Between the fold joint and the motor of a spraying drone's arm runs a straight member that carries the rotor's lift, up to 116 N, on an axis 362 mm from its inner end. Measured from that end, a hinge socket of 30.2 mm bore holds the first 60 mm, bonded with epoxy that fills the play, and has two 3.3 mm rivet holes at 24.25 mm, 40 degrees above and below the horizontal on one side; a split clamp for 30 mm holds the last 46 mm before its stop at 323 mm, and a 4 mm peg enters from above and below at 312 mm. An 8 mm and a 2 mm lead pass through it with a 15.6 x 8.2 mm plug, it gets wet with spray, and the maker needs 12,000 a year at low cost.

The greatest bending is at the hinge socket's mouth: 116 N x (362 - 60) mm = 35 N m. A 30 mm tube with a 1.5 mm wall has a section modulus of 912 mm³, so the stress is 38 MPa, far below what 6061-T6 bears. The rotor's axis rises about 1 mm. The tube weighs 117 g.

Carbon would be lighter but dearer, and this tube needs only a saw and a drill. Anodising protects it from the spray.

It is 323 mm long. One jig drills all its holes, so the rivets at the hinge and the pegs at the motor agree and the motor stands upright. The rivet holes lie 40 degrees from the horizontal, away from the most stressed fibres at top and bottom. The 4.1 mm peg holes do lie there, but only 50 mm from the rotor's axis, where little bending is left.

The 27 mm bore lets the plug through, whose diagonal is 17.6 mm.

The model, in FreeCAD:

```python
"""Outer tube, along z from its inner end at z = 0, with y up and the rivet holes on the +x side."""

import math
import FreeCAD as App
import Part
from FreeCAD import Vector

ROTOR_R = 702
RIVET_HOLE = 3.3
OUTER_D = 30
OUTER_WALL = 1.5
PIVOT_R = 326
LOCK_GROOVES = ((15, 24), (27.5, 31), (34.5, 42))  # grooves round the hinge socket, from and to, measured along the arm from the fold joint's pivot
RIVET_X, RIVET_ANGLES = sum(LOCK_GROOVES[-1]) / 2, (-40, 40)  # two rivets in the last groove clock and keep the outer tube
BARREL_FLOOR = 14
POD_TUBE_END = -39
POD_PEG_X, POD_PEG_D = -50, 4  # a peg in each half enters the tube and sets the motor upright


def sin(angle):
    return math.sin(math.radians(angle))


def cos(angle):
    return math.cos(math.radians(angle))


def polar(r, angle):
    return r * cos(angle), r * sin(angle)


def hole(at, along, d, depth):
    """A drilled hole."""
    return Part.makeCylinder(d / 2, depth, Vector(*at), Vector(*along))


def cross_hole(d, z, angle, bore):
    """A hole through both walls of a tube along z."""
    return hole((*polar(d / 2 + 1, angle), z), (*polar(-1, angle), 0), bore, d + 2)


def wall_hole(d, z, angle, bore):
    """A hole through one wall of a tube along z."""
    return hole((*polar(d / 2 + 1, angle), z), (*polar(-1, angle), 0), bore, d / 4 + 1)


OUTER_L = ROTOR_R + POD_TUBE_END - PIVOT_R - BARREL_FLOOR
OUTER_HOLES = [*(wall_hole(OUTER_D, RIVET_X - BARREL_FLOOR, angle, RIVET_HOLE) for angle in RIVET_ANGLES), cross_hole(OUTER_D, OUTER_L + POD_PEG_X - POD_TUBE_END, 90, POD_PEG_D + 0.1)]
d = OUTER_D
wall = OUTER_WALL
length = OUTER_L
holes = OUTER_HOLES

piece = Part.makeCylinder(d / 2, length).cut(Part.makeCylinder(d / 2 - wall, length))
piece = piece.cut(holes)

result = piece
Part.show(result)
```
